Inside a chair's pump head, a 20 mm shaft turned by the pedal has to work two things; your part is the link. Datum: the shaft's axis and mid-length.

The shaft has cross holes of 10.1 mm, 24.5 mm either side of the middle, one lengthened by 1.2 mm along the shaft. A 3 mm pin crosses each. The iron head between them is 38 mm wide, and the cover's walls are 30 mm from the middle.

Treading: press down a flat steel cap, 25 mm across and centred 67 mm ahead, from 17 mm above the axis to 12 mm below. Up to 2,500 N.

Lifting: pass over two brake buttons, 47 mm ahead and 26.5 mm up. They must be pushed in to 19.5 mm from the middle, and push back with 1.1 kN each. The travel must end just past their crests, against the head's front face, 54 mm ahead. 2,000 pieces a year.

One U of 10 mm rod does both jobs: the cross bar presses the cap and the legs work the buttons. The legs' inner faces are 39 mm apart, which gives the buttons their push and clears the head by 0.5 mm a side.

Two separate arms would each spread about 0.3 mm under 1.1 kN and lose much of the brake's travel. The cross bar ties them together.

The bar's centre is 69 mm from the shaft, so its contact wanders only from 65 to 69 mm ahead as it presses the cap. Lifted, it meets the head's face at 31°, with the legs about 2 mm past the crests.

Under 2,500 N each leg sees 1,250 × 59 / 98 = 750 MPa where it leaves the shaft, so it is 42CrMo4 hardened to 46 HRC, which also resists wear. The rod is bent to a 12 mm radius, drilled 3.1 mm for the pins, hardened and blackened. The lengthened hole takes up the scatter of the bends.

CAD program (CadQuery, mm):

```python
"""Rocker."""

import cadquery as cq

EDGE = 0.5
ROCKER_D = 10
BAR_PLAY = 0.1
ROCKER_HALF, ROCKER_TAIL, ROCKER_L, ROCKER_R, ROCKER_PIN_D = 24.5, 11, 69, 12, 3


def loop(half, tail, length, radius):
    """The centre line of a loop."""
    return (
        cq.Workplane("XY")
        .moveTo(half, -tail)
        .lineTo(half, length - radius)
        .tangentArcPoint((half - radius, length), relative=False)
        .lineTo(-half + radius, length)
        .tangentArcPoint((-half, length - radius), relative=False)
        .lineTo(-half, -tail)
    )


ROCKER_LINE = loop(ROCKER_HALF, ROCKER_TAIL, ROCKER_L, ROCKER_R)

# A rod with chamfered ends
rod = (
    cq.Workplane("XZ", origin=(ROCKER_HALF, -ROCKER_TAIL, 0))
    .circle(ROCKER_D / 2)
    .sweep(ROCKER_LINE)
    .faces("<Y")
    .edges()
    .chamfer(2 * EDGE)
)

pins = (
    cq.Workplane("XY")
    .rarray(2 * ROCKER_HALF, 1, 2, 1)
    .circle((ROCKER_PIN_D + BAR_PLAY) / 2)
    .extrude(ROCKER_D, both=True)
)

result = rod.cut(pins)
```
